Each arm of a multirotor folds upward by 96° at a joint, and this is the joint's outboard side. It holds a 50 mm carbon tube, whose axis and the joint plane are the datum. An aluminium liner in the tube's end takes countersunk M4 screws from both sides, 16 and 48 mm from that end. The fixed side has forks with 26 mm gaps. A 10 mm pivot in a 12 mm bush lies in the joint plane, 40.5 mm above the axis, and a 10 mm safety pin 40.5 mm below.

Folded, the same pin passes the upper fork 22 mm inboard and 40 mm above the axis. A 10 mm thick latch hook turns on an 8 mm pin 22 mm outboard and 40.5 mm below; its spring, 7 mm across, sits 62 mm outboard. A 28 mm cable conduit runs through the middle. Lift is 1.1 kN at 750 mm. We use 200 a year, outdoors.

Lift makes 1.1 kN × 750 mm = 825 N m, and the pins are 81 mm apart, so each carries 10.2 kN. The weakest place is the lower ear. Split for the hook, it is 25.6 - 10.4 = 15.2 mm wide, with 9.8 mm of metal beside the hole: 149 mm² and 68 MPa. That suits 7075-T6, milled so that the pin holes can be reamed in line.

The body is a 60 mm socket with a rib above and below. The tube enters 76 mm, one and a half diameters, into a 50.3 mm bore that leaves 0.15 mm for epoxy. Four cross screws, two from each side, back up the bond. A 14 mm web with a 38 mm bore stops the tube and takes the conduit's guide.

The ribs narrow to 25.6 mm tongues with 0.2 mm a side in the forks. A horn rises from the upper one; its hole, 62.4 mm above the axis, swings to the fork's pin hole at 96°.

The model, in FreeCAD:

```python
"""Arm half."""

import math
import FreeCAD as App
import Part
from FreeCAD import Vector

X, Y, Z = Vector(1, 0, 0), Vector(0, 1, 0), Vector(0, 0, 1)
CLEAR = {3: 3.4, 4: 4.5, 5: 5.5, 6: 6.6, 8: 9}
SOCKET_BORE = 50.3
SOCKET_D = 60
LINER_SCREWS = (16, 48)
COUNTERSINK = 9
HALF_LENGTH, HALF_WEB, HALF_BORE = 90, 14, 38
EAR_Z, EAR_R, EAR_FLOOR, EAR_FLAT, RIB_FILLET = 40.5, 10, 30, 30, 10
FORK_WIDTH = 44
TONGUE_WIDTH = 25.6
HOOK_GAP = 10.4
BUSH_D = 12
HOOK_PIN_D = 8
LATCH_Y = 22
LOCK_HOLE = 10.2
PIN_GRIP = 0.03
FOLD_ANGLE = 96
SPRING_Y = 62
SPRING_D = 7
SPRING_SEAT = 2


def cut_hole(shape, at, way, d, depth):
    return shape.cut(Part.makeCylinder(d / 2, depth, at, way))


def cut_tube_screws(shape, at):
    """Countersunk holes in both sides of a socket."""
    shape = cut_hole(shape, at - X * SOCKET_D, X, CLEAR[4], 2 * SOCKET_D)
    for way in (X, -X):
        shape = shape.cut(Part.makeCone(0, COUNTERSINK / 2 + 1, COUNTERSINK / 2 + 1, at + way * ((SOCKET_D - COUNTERSINK) / 2), way))
    return shape


def outline(points):
    """A closed face through the points."""
    return Part.Face(Part.makePolygon(points + points[:1]))


EAR_TOP = EAR_Z + EAR_R
RIB_LINE = [(EAR_FLAT, EAR_TOP), (HALF_LENGTH, EAR_FLOOR)]  # the ribs fall along this line (y, z)


def half_section():
    """A fold half seen along the arm: the socket, with a rib above and below."""
    radius = SOCKET_D / 2
    centre_x = FORK_WIDTH / 2 + RIB_FILLET
    centre = Vector(centre_x, 0, math.sqrt((radius + RIB_FILLET) ** 2 - centre_x ** 2))
    on_rib = centre - X * RIB_FILLET
    on_socket = centre * (radius / (radius + RIB_FILLET))
    middle = centre + (on_rib + on_socket - centre * 2).normalize() * RIB_FILLET
    corner = Vector(FORK_WIDTH / 2, 0, EAR_TOP)

    def flip(p, sx, sz):
        return Vector(sx * p.x, 0, sz * p.z)

    edges = []
    for s in (1, -1):
        edges += [
            Part.LineSegment(flip(corner, s, -s), flip(on_rib, s, -s)).toShape(),
            Part.Arc(flip(on_rib, s, -s), flip(middle, s, -s), flip(on_socket, s, -s)).toShape(),
            Part.Arc(flip(on_socket, s, -s), X * (s * radius), flip(on_socket, s, s)).toShape(),
            Part.Arc(flip(on_socket, s, s), flip(middle, s, s), flip(on_rib, s, s)).toShape(),
            Part.LineSegment(flip(on_rib, s, s), flip(corner, s, s)).toShape(),
            Part.LineSegment(flip(corner, s, s), flip(corner, -s, s)).toShape(),
        ]
    return Part.Face(Part.Wire(edges))


def half_body():
    """What both fold halves share. The socket runs along +y from the stop face."""
    body = half_section().extrude(Y * HALF_LENGTH)
    for way in (1, -1):
        body = body.fuse(Part.makeCylinder(EAR_R, FORK_WIDTH, Vector(-FORK_WIDTH / 2, 0, way * EAR_Z), X))
        slope = outline([Vector(-SOCKET_D, y, way * z) for y, z in (*RIB_LINE, (HALF_LENGTH, EAR_TOP))])
        body = body.cut(slope.extrude(X * (2 * SOCKET_D)))
    bore = outline([Vector(x, y, 0) for x, y in (
        (0, 0), (HALF_BORE / 2 + 1, 0), (HALF_BORE / 2, 1), (HALF_BORE / 2, HALF_WEB), (SOCKET_BORE / 2, HALF_WEB),
        (SOCKET_BORE / 2, HALF_LENGTH - 1), (SOCKET_BORE / 2 + 1, HALF_LENGTH), (0, HALF_LENGTH))])
    body = body.cut(bore.revolve(Vector(0, 0, 0), Y, 360))
    for s in LINER_SCREWS:
        body = cut_tube_screws(body, Y * (HALF_WEB + s))
    return body.removeSplitter()


TRANSIT_HOLE = (LATCH_Y, EAR_FLOOR + EAR_R)
PIVOT = Vector(0, 0, EAR_Z)
HORN = PIVOT + App.Rotation(X, -FOLD_ANGLE).multVec(Vector(0, -TRANSIT_HOLE[0], TRANSIT_HOLE[1]) - PIVOT)
HORN_WAY = (HORN - PIVOT).normalize()
HORN_BACK = HORN_WAY.cross(X) * EAR_R
HORN_FOOT = PIVOT + HORN_BACK + HORN_WAY * ((EAR_R - HORN_BACK.z) / HORN_WAY.z)


def horn_section():
    """The horn seen from the side, rounded at its tip and at its foot."""
    half = (-HORN_WAY).getAngle(Y) / 2
    reach = EAR_R * math.tan(half)
    entry, leave = HORN_FOOT + HORN_WAY * reach, HORN_FOOT + Y * reach
    middle = HORN_FOOT + (Y + HORN_WAY).normalize() * (EAR_R * (1 / math.cos(half) - 1))
    front, back = HORN - HORN_BACK, HORN + HORN_BACK
    flat, inner = Vector(0, EAR_FLAT, EAR_TOP), Vector(0, EAR_FLAT, EAR_Z)
    start = PIVOT - HORN_BACK
    return Part.Face(Part.Wire([
        Part.LineSegment(start, front).toShape(),
        Part.Arc(front, HORN + HORN_WAY * EAR_R, back).toShape(),
        Part.LineSegment(back, entry).toShape(),
        Part.Arc(entry, middle, leave).toShape(),
        Part.LineSegment(leave, flat).toShape(),
        Part.LineSegment(flat, inner).toShape(),
        Part.LineSegment(inner, start).toShape(),
    ]))


def cut_rib(shape, x0, x1, way):
    """Clears a strip of the upper (1) or lower (-1) rib from end to end."""
    z0 = EAR_FLOOR if way > 0 else -2 * EAR_TOP
    return shape.cut(Part.makeBox(x1 - x0, 4 * HALF_LENGTH, 2 * EAR_TOP - EAR_FLOOR, Vector(x0, -2 * HALF_LENGTH, z0)))


part = half_body()
for way in (1, -1):
    part = cut_rib(part, TONGUE_WIDTH / 2, SOCKET_D, way)
    part = cut_rib(part, -SOCKET_D, -TONGUE_WIDTH / 2, way)
part = cut_rib(part, -HOOK_GAP / 2, HOOK_GAP / 2, -1)
horn = horn_section().translated(X * (-TONGUE_WIDTH / 2)).extrude(X * TONGUE_WIDTH)
part = part.fuse(horn).removeSplitter()
for y, z, d in ((0, EAR_Z, BUSH_D), (HORN.y, HORN.z, LOCK_HOLE), (0, -EAR_Z, LOCK_HOLE), (LATCH_Y, -EAR_Z, HOOK_PIN_D - PIN_GRIP)):
    part = cut_hole(part, Vector(-SOCKET_D, y, z), X, d, 2 * SOCKET_D)
part = cut_hole(part, Vector(0, SPRING_Y, SPRING_SEAT - EAR_FLOOR), -Z, SPRING_D + 1, EAR_TOP)

result = part.removeSplitter()
Part.show(result)
```
